A displacement sensor stands beside the sliding shaft of a drop tester. This arm carries the sensor's core rod from a hub on the shaft. The datum is the shaft's axis at the hub's underside. Seen from the front, x runs left toward the sensor, and y runs backward.

- The hub offers a tongue 20 mm wide and 11 mm high, from x = 32 to 52 mm. It has an M5 thread at x = 42.
- Two 4 mm dowels stand 5 mm above the tongue at (47, −5.5) and (37, 5.5) mm.
- The hub's full 22 mm height ends at x = 32 mm.
- The core rod is 5 mm in diameter and vertical at x = 76 mm. Its height must be adjustable.
- The core has 1.05 mm of radial clearance, so the rod must return to place after removal.
- Rod and core weigh 75 g and see 75 g of acceleration.
- A fixed plate lies 18 mm behind the axis.

One is needed yearly.

The core's small clearance makes location more important than strength. The arm therefore laps over the hub's tongue and drops onto its two dowels. The 4.03 mm dowel holes and the 5.03 mm rod hole are reamed in one set-up, which fixes the distance between them.

The arm is 20 mm wide and 22 mm high, level with the hub, and clears the plate behind by 8 mm. Half its height is cut away for the lap. One M5 screw holds the joint. The cut runs to x = 52.5 mm, 0.5 mm past the tongue's end. With no gap there, a tongue 0.1 mm too long would keep the arm off its dowels.

The accelerated rod pulls with 0.075 × 9.81 × 75 = 55 N. The arm's own 50 g beyond the lap adds 0.050 × 9.81 × 75 = 37 N. At the screw hole, 34 and 32 mm away, the two give about 10.5 MPa in the 11 mm lap. Aluminium is strong enough and adds only about 60 g to the falling mass.

An M4 set screw from the front grips the rod, so its height can be adjusted. Milling from a block suits a single piece.

The model, in CadQuery:

```python
"""Cross arm. Here x runs right, so the brief's x values are negative."""

import math
import cadquery as cq

CLEAR = {3: 3.4, 4: 4.5, 5: 5.5, 6: 6.6, 8: 9, 12: 13.5}
LOCATOR_HOLE = 4.03
LOCATOR_DEPTH = 7
DRILL_POINT = 118
HUB_D = 54
ARM_H = 22
ARM_W = 20
LAP_START = -33
LAP_SCREW = -42
LAP_END = -52
LAP_GAP = 0.5  # past the tongue's end, so that the dowels alone place the arm
ARM_END = -96
LAP_LOCATORS = [(-47, -5.5), (-37, 5.5)]
LVDT_X = -76
CORE_ROD_HOLE = 5.03


def drill_point(d):
    return d / 2 / math.tan(math.radians(DRILL_POINT / 2))


arm = cq.Workplane("XY", origin=(ARM_END, 0, 0)).box(
    LAP_START - ARM_END, ARM_W, ARM_H, centered=(False, True, False)
)
lap = cq.Workplane("XY", origin=(LAP_END - LAP_GAP, 0, 0)).box(
    HUB_D, ARM_W, ARM_H / 2, centered=(False, True, False)
)
arm = arm.cut(lap)

arm = (
    arm.copyWorkplane(cq.Workplane("XY", origin=(LAP_SCREW, 0, ARM_H)))
    .hole(CLEAR[5], ARM_H / 2)
)

locator = (
    cq.Workplane("XZ")
    .polyline([
        (0, 0),
        (LOCATOR_HOLE / 2, 0),
        (LOCATOR_HOLE / 2, LOCATOR_DEPTH),
        (0, LOCATOR_DEPTH + drill_point(LOCATOR_HOLE)),  # the drill's point
    ])
    .close()
    .revolve(360, (0, 0, 0), (0, 1, 0))
)
for x, y in LAP_LOCATORS:
    arm = arm.cut(locator.translate((x, y, ARM_H / 2)))

arm = (
    arm.copyWorkplane(cq.Workplane("XY", origin=(LVDT_X, 0, ARM_H)))
    .hole(CORE_ROD_HOLE, ARM_H)
    .copyWorkplane(cq.Workplane("XZ", origin=(LVDT_X, -ARM_W / 2, ARM_H / 2)))
    .hole(4, ARM_W / 2)
)

result = arm
```
